This piece closes the output end of a small servo motor and carries it on the machine. Heights run from the mounting face into the motor.
- Machine: 38.1 mm pilot, 1.6 mm high; four M5 screws on a 47.14 mm square.
- Shaft seal: 20 x 4 mm, flush with the pilot's end.
- Bearing: 26 x 8 mm, from 4.2 to 12.2 mm, held both ways. It carries 94 N radially. A clip 15 mm across turns just in front of it.
- Housing: its face lies at 7 mm, its bore is 48 mm, and the joint must be splash-tight. A 2 mm dowel stands 3 mm out of it at (25, 10.5).
- Four M3 cap screws at (±14.4, ±23.6) enter from the front; no head may stand proud.
- Room: a 57 mm square, and nothing beyond 16.5 mm, as the windings begin at 17.1 mm.
- It passes the motor's heat, about 29 W, to the machine.
- 20,000 a year.

Heat, many seats on one axis and 20,000 a year suit an A380 die casting, with the seats turned afterwards. The flange is 7 mm thick for the heat path and the sunk screw heads: counterbores 3.2 mm deep take heads 3 mm high.

Inside the flange a web, 3 mm thick at its thinnest, carries a 32 mm hub with four ribs. The bearing rests on a shoulder at 4.2 mm that is open to 18 mm, so the 15 mm clip turns freely. A circlip groove of 27.2 mm behind the bearing holds it the other way, with 2.3 mm of metal beyond. The hub ends at 15.75 mm, short of the windings. On the bearing seat, 94 N over 26 x 8 mm is only 0.45 MPa.

A spigot 47.96 mm across and 3.5 mm long centres the shield in the housing. Its groove takes a 1 mm O-ring. The dowel's hole is 2.2 mm wide, so it sets the angle and leaves the centring to the spigot.

The part in CadQuery (millimetres):

```python
"""Front shield."""

import math
import cadquery as cq

FRAME_W = 55.5
SCREW_FAR, SCREW_NEAR = 23.6, 14.4  # the M3 tie screws' y and x from the axis
M3_CLEAR = 3.4
LEAD_IN, EDGE_BREAK = 0.5, 0.3
STOCK = 0.5  # left on die castings where they are machined
DRAFT_OUT, DRAFT_HUB, DRAFT_IN, CAST_R = 1.5, 2, 3, 0.8
DOWEL_ROOM_D = 2.2
DOWEL_DEPTH = 3.8
SHIELD_DOWEL = (25, 10.5)  # clocks the shield on the housing before its O-ring enters
FLANGE_R = 3.5
FLANGE_T = 7
MOUNT_PITCH, MOUNT_D = 47.14, 5.2  # NEMA 23
PILOT_D, PILOT_H = 38.1, 1.6  # NEMA 23
FRONT_WEB, FRONT_HUB_D, FRONT_RIB_H = 3, 32, 6
SEAL_D = 20
SEAL_W = 4
SEAL_STOP_D = 18
FRONT_OD = 26
FRONT_W = 8
FRONT_BEARING_Z = 4.2
CLIP_T, CLIP_GROOVE_D, CLIP_GROOVE_W, CLIP_LAND = 1.2, 27.2, 1.3, 2  # DIN 472 for a 26 bore
CLIP_PLAY = 0.05
CLIP_Z = FRONT_BEARING_Z + FRONT_W
CLIP_GROOVE_Z = CLIP_Z + CLIP_T + CLIP_PLAY - CLIP_GROOVE_W
FRONT_HUB_Z = CLIP_GROOVE_Z + CLIP_GROOVE_W + CLIP_LAND + EDGE_BREAK
TIE_SEAT_Z = 3.2
TIE_HEAD_ROOM = 6
SPIGOT_H, SPIGOT_WALL, SPIGOT_PLAY = 3.5, 2.5, 0.04
RING_GROOVE_W = 1.3
RING_GROOVE_DEPTH = 0.75
RING_GROOVE_AT = 0.8
FRONT_SEAT_D = 48
RIB_T = 2.5


def four(x, y):
    return [(x, y), (-x, y), (-x, -y), (x, -y)]


def slope(angle):
    return math.tan(math.radians(angle))


TIE_SCREWS = four(SCREW_NEAR, SCREW_FAR)
MOUNT_HOLES = four(MOUNT_PITCH / 2, MOUNT_PITCH / 2)


def half_section(points):
    """A sketch to revolve about z, from points (diameter, z)."""
    return cq.Workplane("XZ").polyline([(d / 2, z) for d, z in points]).close()


def drafted_ring(inside, outside, z, height, draft_in=DRAFT_IN, draft_out=DRAFT_IN):
    """The section of a cast or moulded ring that stands on z; a negative height hangs from it."""
    lean_in, lean_out = (2 * abs(height) * slope(a) for a in (draft_in, draft_out))
    return half_section([(inside, z), (outside, z), (outside - lean_out, z + height), (inside + lean_in if inside else 0, z + height)])


def edges_at(body, z):
    """The edges of all flat faces at height z."""
    return body.faces("|Z").filter(lambda f: abs(f.Center().z - z) < 0.01).edges()


def facing_down(z):
    """A workplane at height z that looks along -z."""
    return cq.Workplane(cq.Plane(origin=(0, 0, z), xDir=(1, 0, 0), normal=(0, 0, -1)))


def spigot_cut(seat, z, way):
    """What the lathe takes off round a spigot that stands on z: its face, its seat and its O-ring groove."""
    d, beyond = seat - SPIGOT_PLAY, 2 * FRAME_W
    root, end = d - 2 * RING_GROOVE_DEPTH, RING_GROOVE_AT + RING_GROOVE_W
    steps = [(beyond, 0), (d, 0), (d, RING_GROOVE_AT), (root, RING_GROOVE_AT), (root, end), (d, end),
             (d, SPIGOT_H - LEAD_IN), (d - 4 * LEAD_IN, SPIGOT_H + LEAD_IN), (beyond, SPIGOT_H + LEAD_IN)]
    return half_section([(across, z + way * up) for across, up in steps])


def dowel_room():
    """The room of a countersunk blind hole under z = 0, for a dowel's free end."""
    return half_section([(0, 0), (DOWEL_ROOM_D + 2 * EDGE_BREAK, 0), (DOWEL_ROOM_D, -EDGE_BREAK),
                         (DOWEL_ROOM_D, -DOWEL_DEPTH), (0, -DOWEL_DEPTH - 0.3 * DOWEL_ROOM_D)]).revolve()


def is_rib_end(edge):
    """Whether an edge is an upright corner between a rib and the hub or the well's wall."""
    c = edge.Center()
    return (FRONT_WEB + 1 < c.z < FRONT_WEB + FRONT_RIB_H - 1
            and min(abs(c.x), abs(c.y)) > RIB_T and math.hypot(c.x, c.y) < FRONT_SEAT_D / 2)


def front_casting():
    """The front shield as it leaves the die; the parting is the flange's back."""
    parting = FLANGE_T + STOCK
    well = FRONT_SEAT_D - 2 * SPIGOT_WALL
    outline = cq.Sketch().rect(FRAME_W, FRAME_W).vertices().fillet(FLANGE_R)
    ribs = (
        cq.Workplane("XY", origin=(0, 0, FRONT_WEB))
        .polarArray((FRONT_HUB_D + well) / 4, 45, 360, 4)
        .rect((well - FRONT_HUB_D) / 2 + 2, RIB_T)
        .extrude(FRONT_RIB_H, taper=DRAFT_HUB)
    )
    casting = (
        facing_down(parting)
        .placeSketch(outline)
        .extrude(FLANGE_T + 2 * STOCK, taper=DRAFT_OUT)
        .union(drafted_ring(0, PILOT_D + 2 * STOCK, -STOCK, STOCK - PILOT_H).revolve())
        .union(drafted_ring(0, FRONT_SEAT_D + 2.5 * STOCK, parting, SPIGOT_H - STOCK).revolve())
        .cut(drafted_ring(0, well, FLANGE_T + SPIGOT_H, FRONT_WEB - FLANGE_T - SPIGOT_H).revolve())
        .union(drafted_ring(0, FRONT_HUB_D, FRONT_WEB, FRONT_HUB_Z - FRONT_WEB, draft_out=DRAFT_HUB).revolve())
        .union(ribs)
    )
    casting = casting.edges().filter(is_rib_end).fillet(1.5 * CAST_R)
    casting = edges_at(casting, FRONT_WEB).fillet(CAST_R)
    core_end = FRONT_BEARING_Z + STOCK
    casting = casting.cut(drafted_ring(0, FRONT_OD - STOCK, FRONT_HUB_Z, core_end - FRONT_HUB_Z).revolve())
    casting = edges_at(casting, core_end).fillet(CAST_R)
    return casting.cut(drafted_ring(0, SEAL_STOP_D - STOCK, -PILOT_H, core_end + PILOT_H).revolve())


seal_floor, clip_end = SEAL_W - PILOT_H, CLIP_GROOVE_Z + CLIP_GROOVE_W
shield = front_casting().cut(spigot_cut(FRONT_SEAT_D, FLANGE_T, 1).revolve())
# mounting face and pilot
shield = shield.cut(
    half_section([(0, -PILOT_H), (PILOT_D - 2 * EDGE_BREAK, -PILOT_H), (PILOT_D, EDGE_BREAK - PILOT_H), (PILOT_D, 0),
                  (2 * FRAME_W, 0), (2 * FRAME_W, -FLANGE_T), (0, -FLANGE_T)]).revolve()
)
# seal seat, bearing seat and circlip groove
shield = shield.cut(
    half_section([(0, -PILOT_H), (SEAL_D + 2 * LEAD_IN, -PILOT_H), (SEAL_D, LEAD_IN - PILOT_H), (SEAL_D, seal_floor),
                  (SEAL_STOP_D, seal_floor), (SEAL_STOP_D, FRONT_BEARING_Z), (FRONT_OD, FRONT_BEARING_Z),
                  (FRONT_OD, CLIP_GROOVE_Z), (CLIP_GROOVE_D, CLIP_GROOVE_Z), (CLIP_GROOVE_D, clip_end), (FRONT_OD, clip_end),
                  (FRONT_OD, FRONT_HUB_Z - EDGE_BREAK), (FRONT_OD + 2 * EDGE_BREAK, FRONT_HUB_Z), (0, FRONT_HUB_Z)]).revolve()
)
shield = (
    shield.copyWorkplane(cq.Workplane("XY", origin=(0, 0, FLANGE_T)))
    .pushPoints(MOUNT_HOLES)
    .hole(MOUNT_D)
    .copyWorkplane(facing_down(0))
    .pushPoints(TIE_SCREWS)
    .cboreHole(M3_CLEAR, TIE_HEAD_ROOM, TIE_SEAT_Z)
    .cut(dowel_room().translate((*SHIELD_DOWEL, FLANGE_T)))
)

result = shield
```
